This flange joins a robot's upper arm tube to the shoulder casting. Measure from the casting's rim. Its port has a recess of 144 mm, 5 mm deep, then a bore of 114 mm for another 5.5 mm. Ten M6 hexagon screws stand in the recess floor on a 129 mm circle, five to each side, 25° apart. Their captive washers are 12 mm across, and head and washer are 5.6 mm high. They are started before the arm comes on and tightened from the side. An M3 screw points inward 7.5 mm below the rim, midway between the two groups of five, to fix the angle.

The tube is 108 mm outside, bored to 103 mm for 26 mm, with a keyway 3.1 mm wide reaching a radius of 52.6 mm, in line with the M3 screw. It begins 15 mm above the rim. A cover band of 142.8 mm bore closes the screw gap. The joint can bend with 420 N m. 3,000 a year.

The screws are already in place, so the flange has to pass over their heads. Ten keyholes do that: 12.5 mm holes let the washers through, and a 9° twist brings 6.6 mm slots under them. A notch in the spigot takes the M3 screw.

It is turned from thick 6061 tube and the keyholes are milled. The plate under the washers is 4.6 mm thick. Above it a groove 6.2 mm high gives the heads room and the wrench a way in. With five screws at each side, 420 N m pulls the most loaded one with about 940 N, or 1,630 N if the arm is bent in the weaker direction.

A collar carries the cover band and slopes down to the tube. The sleeve inside the tube is 102.8 mm across and 25 mm long, leaving 0.1 mm all round for adhesive. The joint sees 420,000 / (π × 51.4² × 25) = 2 MPa of shear. A 3 mm pin in the keyway sets the tube's angle while the adhesive cures.

The model, in OpenSCAD:

```openscad
// Shoulder flange.

$fn = 96;

CLEARANCE = 6.6;
HEXAGON_WASHER = 12;  // ISO 10644
LEAD_IN = 0.4;
DOWEL_SEAT = 2.99;  // reamer that makes an m6 pin tight
KEY_PIN = [3, 8];  // the pin that clocks a tube: diameter, length
KEYWAY = [3.1, 1.6];  // its groove: wide, deep
FLANGE_ANGLES = [for (side = [90, 270], step = [-50:25:50]) side + step];
KEYHOLE_PLAY = 0.25;
SPIGOT = 4.5;
NOTCH = 3.1;

// A keyhole connection: ten hexagon screws in a port, a flange that twists under their heads, and a screw that locks it there
bolt_r = 64.5;
pilot_r = 72;
recess = 5;
neck_r = 55;
twist = 9;
align_angle = 0;
spigot_r = 57 - 0.2;
slide_r = 71.4;  // inside the slide ring

// A flange that is bonded into a tube; heights are above the rim of the port.
tube_r = 54;
TUBE_WALL = 3;  // as extruded
TUBE_END_WALL = 2.5;  // where the ends are bored
TUBE_LAP = 25;
TUBE_BOND = 0.1;
bore_r = 47.5;
plate = -0.4;  // screw seat
shoulder = 15;
// outline from the screws' groove to the tube's end
collar = [[slide_r, 5.8], [slide_r, 6.5], [73.8, 6.5], [73.8, 7.2], [tube_r, shoulder]];

lap_r = tube_r - TUBE_END_WALL - TUBE_BOND;
end = shoulder + TUBE_LAP;
low = -recess - SPIGOT;
mouth_r = spigot_r - 3;
rim_r = pilot_r - 0.04;
end_chamfer = 1;
eps = 0.01;

module half_section() {
    polygon(concat(
        [
            [bore_r, -recess],
            [mouth_r, -recess],
            [mouth_r, low],
            [spigot_r - LEAD_IN, low],
            [spigot_r, low + LEAD_IN],
            [spigot_r, -recess],
            [rim_r - LEAD_IN, -recess],
            [rim_r, -recess + LEAD_IN],
            [rim_r, plate],
            [neck_r, plate],
            [neck_r, collar[0][1]]
        ],
        collar,
        [
            [lap_r, shoulder],
            [lap_r, end - end_chamfer],
            [lap_r - end_chamfer, end],
            [bore_r + end_chamfer, end],
            [bore_r, end - end_chamfer]
        ]
    ));
}

// In a flange's spigot, for the tip of the alignment screw.
module alignment_notch() {
    rotate(align_angle)
        translate([spigot_r - 2 - 3, -NOTCH / 2, -recess - 0.5 - SPIGOT])
            cube([6, NOTCH, SPIGOT]);
}

module arc_slot(r, sweep, width) {
    polygon(concat(
        [for (a = [0:sweep]) (r + width / 2) * [cos(a), sin(a)]],
        [for (a = [sweep:-1:0]) (r - width / 2) * [cos(a), sin(a)]]
    ));
    for (a = [0, sweep])
        rotate(a) translate([r, 0]) circle(d = width);
}

// Ten slots with a hole at one end that passes a screw's head and washer.
module keyholes() {
    for (angle = FLANGE_ANGLES)
        rotate(angle) {
            arc_slot(bolt_r, twist, CLEARANCE);
            rotate(twist)
                translate([bolt_r, 0])
                    circle(HEXAGON_WASHER / 2 + KEYHOLE_PLAY);
        }
}

// A pin that lies along +x.
module tube_pin() {
    translate([tube_r - TUBE_WALL + KEYWAY[1] - 0.1 - KEY_PIN[1], 0, end - 5])
        rotate([0, 90, 0])
            cylinder(d = DOWEL_SEAT, h = KEY_PIN[1]);
}

difference() {
    rotate_extrude($fn = 360) half_section();
    translate([0, 0, -recess - eps])
        linear_extrude(plate + recess + 2 * eps) keyholes();
    alignment_notch();
    tube_pin();
}
```
